- Rear corner upright of a welding cabinet. Heights are from its foot.
- Foot: stands on a 6 mm floor plate, with an M8 screw rising on the post's axis.
- Frame bars, 40 × 40 mm, butt against two adjacent faces, centred at 20, 580, 974 and 1,522 mm.
- Each bar has an M8 screw in its end. The 14 mm head must be held by the post, and a 5 mm hexagon key must reach it.
- Top: ends at 1,542 mm, under a plastic cap with a 6.84 mm peg, 8 mm long.
- Windows and hatch fittings use quarter-turn clips for 8 mm slots, at any height.
- Two outer faces, opposite the bars: a plastic strip, 10 mm wide and 1 mm thick, snaps into each slot over the full height and lies flush. It goes on last.
- Load: 1,500 N downward if the machine rocks onto two corners.
- Indoors, dry, some weld spatter.
- 200 a year.

The slot clips and 40 mm bars point to standard 40 × 40 mm slotted profile in 6063-T6. A square tube would need a drilled and threaded point for every clip. The profile is sawn to 1,542 mm, and a jig places the holes.

The bars' screw heads slide into the slots and pull against the 4.5 mm lips. At each of the four heights, a 7 mm hole runs through the core in both directions, so the key reaches each head from the opposite face. The holes lie within the 8.2 mm slot mouths and leave the lips whole.

The 6.8 mm core is tapped M8, 16 mm deep, at the foot. At the top it stays plain and grips the cap's peg. About 550 mm² remains where the holes cross, so 1,500 N gives under 3 MPa. Joints, not strength, decide this section.

CAD program (FreeCAD, mm):

```python
"""Rear post."""

import FreeCAD as App
import Part
from FreeCAD import Vector

RIGHT, REAR, UP = Vector(1, 0, 0), Vector(0, 1, 0), Vector(0, 0, 1)
HEIGHT = 1650
BAR, BAR_CORNER, CORE = 40, 3, 6.8
HALF = BAR / 2
SLOT, LIP, SLOT_ROOM, SLOT_DEPTH = 8.2, 4.5, 20.4, 12.2
STRIP_W, STRIP_T = 10, 1
FLOOR_Z = 100
FLOOR_T = 6
CAP_T = 2
DECK_Z = 718
DECK_T = 12
POST_Z, TOP_Z = FLOOR_Z + FLOOR_T, HEIGHT - CAP_T
LOW_RAIL_Z = POST_Z + HALF
DECK_RAIL_Z = DECK_Z - DECK_T - HALF
SHELF_RAIL_Z = 1080
TOP_RAIL_Z = TOP_Z - HALF
POST_L = TOP_Z - POST_Z
KEY_HOLE = 7  # for the key of a rail's end screw, under the strip


def drilled(d, depth, way, points):
    return [Part.makeCylinder(d / 2, depth, Vector(*p), way) for p in points]


def key_holes(across, along=()):
    return drilled(KEY_HOLE, BAR, RIGHT, [(-HALF, 0, z) for z in across]) + drilled(KEY_HOLE, BAR, REAR, [(0, -HALF, z) for z in along])


RING_Z = [z - POST_Z for z in (LOW_RAIL_Z, DECK_RAIL_Z, TOP_RAIL_Z)]
# the M8 thread's tapping drill is as wide as the core
REAR_POST_HOLES = key_holes(*2 * [RING_Z + [SHELF_RAIL_Z - POST_Z]]) + drilled(8, 16, UP, [(0, 0, 0)])


def mirrored(half):
    """An outline that is symmetric about x = 0, from its right half."""
    return half + [(-x, y) for x, y in reversed(half)]


def profile(length):
    lip, floor, web = HALF - LIP, HALF - SLOT_DEPTH, 1.5
    step = STRIP_W / 2 + 0.2
    slot = [(step, HALF), (step, HALF - STRIP_T), (SLOT / 2, HALF - STRIP_T), (SLOT / 2, lip), (SLOT_ROOM / 2, lip), (SLOT_ROOM / 2, SLOT_ROOM / 2 + web), (floor - web, floor)]
    bar = Part.makeBox(BAR, BAR, length, Vector(-HALF, -HALF, 0))
    bar = bar.makeFillet(BAR_CORNER, [e for e in bar.Edges if abs(e.Length - length) < 1e-6])

    points = [Vector(x, y, 0) for x, y in mirrored(slot)]
    groove = Part.Face(Part.makePolygon(points + points[:1])).extrude(UP * length)
    for angle in (0, 90, 180, 270):
        bar = bar.cut(groove.rotated(Vector(0, 0, 0), UP, angle))
    for x in (-15, 15):  # hollow corners
        for y in (-15, 15):
            bar = bar.cut(Part.makeBox(6, 6, length, Vector(x - 3, y - 3, 0)))
    return bar.cut(Part.makeCylinder(CORE / 2, length))


length = POST_L
holes = REAR_POST_HOLES

part = profile(length)
for hole in holes:
    part = part.cut(hole)

result = part
Part.show(result)
```
